On a 0.69 kg quadcopter, this piece keeps one rotor's blades off a flat wall that the craft bumps at 0.5 m/s. It covers the outboard quarter, 45 degrees to each side of the arm. From the rotor axis and the mounting seat as datum, the blades sweep a radius of 119 mm and pass 34 mm above the seat at their tips. The motor pod is a 42 mm round with a window 23.3 mm wide and 6.3 mm high, whose sill is level with the seat. Two 2 mm tapping screws come up from below, 9.5 mm outboard of the axis and 7 mm to each side. Nothing may reach further than 150 mm from the axis. It hangs in the rotor's wash, and 200,000 are needed a year.

A guard should bend and spring back, so it is moulded in polypropylene. The rim reaches 132 mm, 13 mm beyond the blade tips. It is an L section, stiffened by six gussets.

Two spokes at ±45 degrees carry it. Each is 10 mm wide, with two 1.6 mm rails joined by a lattice of 0.9 mm bars, which lets the wash through and saves mass. All the holes run along the mould's pull.

A tongue enters the pod's window and takes both screws, while a saddle hugs the pod over 126 degrees and steadies the spokes.

The spokes are slender. Their rails are 6.3 mm deep, with a modulus of 21 mm³. With 10 N upward on the rim, each spoke sees about 5 x 108 / 21 = 26 MPa before any twist, close to yield. The guard fends off a slow touch, not a crash.

The model, in FreeCAD:

```python
"""Guard."""

import math
import FreeCAD as App
import Part
from FreeCAD import Vector

RIB_DRAFT = 0.7
POD_R = 21
PILOT_D = 1.6
BOSS_D = 4.2
GUARD_R, GUARD_RIM, GUARD_CORNER, GUARD_TOP = 132, 8.5, 9, 152
RIM_END = (16, 6.5)  # the rim sweeps down into each spoke: length and fall
SPOKE_WIDTH, SPOKE_RAIL, SPOKE_ANGLE = 10, 1.6, 45
LATTICE_FROM, LATTICE_PITCH, LATTICE_CELLS, LATTICE_BAR = 24.5, 7.4, 13, 0.9
GUARD_Z = 125.5
SPOKE_UNDER = [(24, 0), (45, -2), (70, -4), (92, -3), (108, 2.5), (118, 10), (124, 16.5), (130, 19)]  # radius, height over the root
SPOKE_OVER = [(24, 6.3), (45, 4.3), (70, 2.3), (91, 3.5), (105, 9), (115, 16.5), (123, 20.6), (128, 21.5)]
GUSSET_ANGLES = (-41, -25, -8, 8, 25, 41)
SADDLE_THICK, SADDLE_HEIGHT, SADDLE_SPAN = 2.5, 7.5, 126
TONGUE_HALF, TONGUE_FROM, TONGUE_THICK, TONGUE_BOSS = 11.5, 6.6, 1.8, 6
GUARD_SCREW = (9.5, 7)  # from the rotor axis

ORIGIN, AXIS_Z = Vector(0, 0, 0), Vector(0, 0, 1)


def slope(degrees):
    return math.tan(math.radians(degrees))


def turned(shape, angle):
    return shape.rotated(ORIGIN, AXIS_Z, angle)


def polyline(points):
    """Straight lines in the XZ plane."""
    return Part.makePolygon([Vector(x, 0, z) for x, z in points])


def polygon(points):
    """A face in the XZ plane."""
    return Part.Face(polyline(points + points[:1]))


def pin(x, y, d, tip, root, draft=RIB_DRAFT):
    """A drafted boss or cored hole along z at x, y: d across at the height tip, wider toward root."""
    length = abs(root - tip)
    base = Vector(x, y, min(tip, root))
    if not draft:
        return Part.makeCylinder(d / 2, length, base)
    radii = (d / 2, d / 2 + length * slope(draft))
    return Part.makeCone(*(radii if root > tip else radii[::-1]), length, base)


def slab(x0, x1, y0, y1, tip, root, draft=RIB_DRAFT):
    """A drafted rib, wall or pocket: the rectangle holds at the height tip, and grows toward root."""
    wires = []
    for z, grow in ((tip, 0), (root, abs(root - tip) * slope(draft))):
        a, b, c, d = x0 - grow, x1 + grow, y0 - grow, y1 + grow
        wires.append(Part.makePolygon([Vector(a, c, z), Vector(b, c, z), Vector(b, d, z), Vector(a, d, z), Vector(a, c, z)]))
    return Part.makeLoft(wires, True, True)


def height(profile, r):
    (r0, z0), (r1, z1) = next(pair for pair in zip(profile, profile[1:]) if pair[1][0] >= r)
    return z0 + (z1 - z0) * (r - r0) / (r1 - r0)


def inset(corners, distance):
    """Moves the sides of a counterclockwise polygon inward."""
    moved = []
    for i, corner in enumerate(corners):
        before = (corner - corners[i - 1]).normalize()
        after = (corners[(i + 1) % len(corners)] - corner).normalize()
        moved.append(corner + (after - before) * (distance / before.cross(after).z))
    return moved


def lattice_holes():
    """Diamonds down the middle of a spoke along x, and triangles at its sides."""
    half, bar = SPOKE_WIDTH / 2 - SPOKE_RAIL, LATTICE_BAR / math.sqrt(2)
    long, wide, holes = LATTICE_PITCH / 2 - bar, half - bar, []
    for k in range(LATTICE_CELLS):
        x = LATTICE_FROM + (k + 0.5) * LATTICE_PITCH
        shapes = [[(x - long, 0), (x, -wide), (x + long, 0), (x, wide)]]
        x += LATTICE_PITCH / 2
        shapes += [[(x - long, s * half), (x, s * bar), (x + long, s * half)][::s] for s in (1, -1) if k < LATTICE_CELLS - 1]
        for corners in shapes:
            low, high = height(SPOKE_UNDER, min(corners)[0]) - 3.5, height(SPOKE_OVER, max(corners)[0]) + 3.5
            upper = [Vector(*c, high) for c in corners]
            lower = inset([Vector(*c, low) for c in corners], (high - low) * slope(0.6))
            holes.append(Part.makeLoft([Part.makePolygon(w + w[:1]) for w in (upper, lower)], True, True))
    return holes


def spline(points, start, end):
    """A smooth line in the XZ plane with the given end tangents."""
    curve = Part.BSplineCurve()
    curve.interpolate(
        Points=[Vector(r, 0, z) for r, z in points],
        InitialTangent=Vector(start[0], 0, start[1]),
        FinalTangent=Vector(end[0], 0, end[1]),
    )
    return curve.toShape()


def guard_underside():
    """The line of a guard's underside, from the axis to the rim."""
    return polyline([(0, 0), SPOKE_UNDER[0]]).Edges + [spline(SPOKE_UNDER, (1, -0.05), (1, 0.15))]


def sector(radius, beyond, corner, z0, z1, taper):
    """A drafted quarter round on the x axis whose sides lie so far beyond the middles of the spokes at z0."""
    wires = []
    for z, grow in ((z0, 0), (z1, -(z1 - z0) * slope(taper))):
        r, b, c = radius + grow, beyond + grow, corner + grow
        # centre of the corner rounding, with the sides along x and y
        y = c - b
        x = math.sqrt((r - c) ** 2 - y**2)
        centre = Vector(x, y, z)
        outward = Vector(x, y, 0).normalize()
        middle = (outward + Vector(0, -1, 0)).normalize()
        first = [Vector(x, -b, z), centre + middle * c, centre + outward * c]
        second = [Vector(p.y, p.x, z) for p in reversed(first)]
        apex = Vector(-b, -b, z)
        wire = Part.Wire([
            Part.LineSegment(apex, first[0]).toShape(),
            Part.Arc(*first).toShape(),
            Part.Arc(first[-1], Vector(r / math.sqrt(2), r / math.sqrt(2), z), second[0]).toShape(),
            Part.Arc(*second).toShape(),
            Part.LineSegment(second[-1], apex).toShape(),
        ])
        wires.append(turned(wire, -SPOKE_ANGLE))
    return Part.makeLoft(wires, True, True)


def rim_relief():
    """Thins the rim from below, between the spokes"""
    span, (edge, z) = 2 * SPOKE_ANGLE - 11, SPOKE_UNDER[-1]
    profile = polygon([(edge - 11, 8), (edge + 0.5, 8), (edge + 0.5, z - 0.2), (edge - 11, z - 0.2)])
    return turned(profile, -span / 2).revolve(ORIGIN, AXIS_Z, span)


def rim_end():
    """What is taken off the rim where it meets the spoke along x."""
    (length, fall), top = RIM_END, GUARD_TOP - GUARD_Z
    x, y, z = GUARD_R - 16, length - SPOKE_WIDTH / 2 - 0.3, top - fall
    side, crest = Vector(x, y - length, z), Vector(x, y, z + fall + 0.05)
    ellipse = Part.Ellipse(side, crest, Vector(x, y, z))
    arc = Part.ArcOfEllipse(ellipse, 0, math.pi / 2).toShape()
    lines = Part.makePolygon([
        crest,
        Vector(x, y, z + fall + 2),
        Vector(x, y - length - 2, z + fall + 2),
        Vector(x, y - length - 2, z),
        side,
    ])
    return Part.Face(Part.Wire([arc] + lines.Edges)).extrude(Vector(20, 0, 0))


top, low, saddle_r = GUARD_TOP - GUARD_Z, -6, POD_R - 0.15
guard = sector(GUARD_R + 0.3, SPOKE_WIDTH / 2 + 0.1, GUARD_CORNER, low, top + 2, 0.7)
guard = guard.cut(sector(GUARD_R - GUARD_RIM - 0.3, 0.1 - SPOKE_WIDTH / 2, 3, low, top + 2, -0.7))

# the spokes sweep up into a rim of L section
rim = polyline([
    SPOKE_UNDER[-1],
    (GUARD_R + 1, SPOKE_UNDER[-1][1] + 2),
    (GUARD_R + 1, top),
    (GUARD_R - 2, top),
    (GUARD_R - 2.6, SPOKE_OVER[-1][1] + 1.2),
    SPOKE_OVER[-1],
])
over = spline(SPOKE_OVER, (1, -0.05), (1, 0.1))
root = polyline([SPOKE_OVER[0], (0, SPOKE_OVER[0][1]), (0, 0)])
profile = Part.Face(Part.Wire(guard_underside() + rim.Edges + [over] + root.Edges))
guard = guard.common(turned(profile, 180).revolve(ORIGIN, AXIS_Z, 360))

guard = guard.cut(pin(0, 0, 2 * saddle_r + SADDLE_THICK, -1, 12, 0))
holes = lattice_holes()
guard = guard.cut([turned(hole, a) for hole in holes for a in (SPOKE_ANGLE, -SPOKE_ANGLE)])
guard = guard.cut(rim_relief())

rib = polygon([
    (GUARD_R - GUARD_RIM + 0.6, top - 6.5),
    (GUARD_R - 1.5, top - 6.5),
    (GUARD_R - 1.5, top - 0.4),
    (GUARD_R - 3, top - 0.4),
]).extrude(Vector(0, 1, 0))
rib.translate(Vector(0, -0.5, 0))
guard = guard.fuse([turned(rib, a) for a in GUSSET_ANGLES]).removeSplitter()

end = rim_end()
guard = guard.cut([turned(end, -SPOKE_ANGLE), turned(end.mirror(ORIGIN, Vector(0, 1, 0)), SPOKE_ANGLE)])

# the saddle hugs the pod
saddle = polygon([
    (saddle_r, 0),
    (saddle_r + SADDLE_THICK + 0.1, 0),
    (saddle_r + SADDLE_THICK, SADDLE_HEIGHT),
    (saddle_r + 0.1, SADDLE_HEIGHT),
])
saddle = turned(saddle, -SADDLE_SPAN / 2).revolve(ORIGIN, AXIS_Z, SADDLE_SPAN)
guard = guard.fuse(saddle).removeSplitter()

# the tongue goes into the pod
tongue = Part.makeBox(30, 2 * TONGUE_HALF, TONGUE_THICK, Vector(TONGUE_FROM, -TONGUE_HALF, 0))
tongue = tongue.makeFillet(2, [e for e in tongue.Edges if e.BoundBox.ZLength > TONGUE_THICK / 2])
tongue = tongue.common(Part.makeCylinder(saddle_r + 0.8, TONGUE_THICK))
guard = guard.fuse(tongue).removeSplitter()

for v in (GUARD_SCREW[1], -GUARD_SCREW[1], TONGUE_HALF - 1.2, 1.2 - TONGUE_HALF):  # ribs from the tongue to the saddle
    guard = guard.fuse(slab(GUARD_SCREW[0], math.sqrt(saddle_r**2 - v**2) + 0.8, v - 0.6, v + 0.6, TONGUE_BOSS - 0.1, 1))

screws = [GUARD_SCREW, (GUARD_SCREW[0], -GUARD_SCREW[1])]
guard = guard.fuse([pin(x, y, BOSS_D, TONGUE_BOSS, 1) for x, y in screws]).removeSplitter()
guard = guard.cut([pin(x, y, PILOT_D, -1, TONGUE_BOSS + 1, 0) for x, y in screws])

result = guard.removeSplitter()
Part.show(result)
```
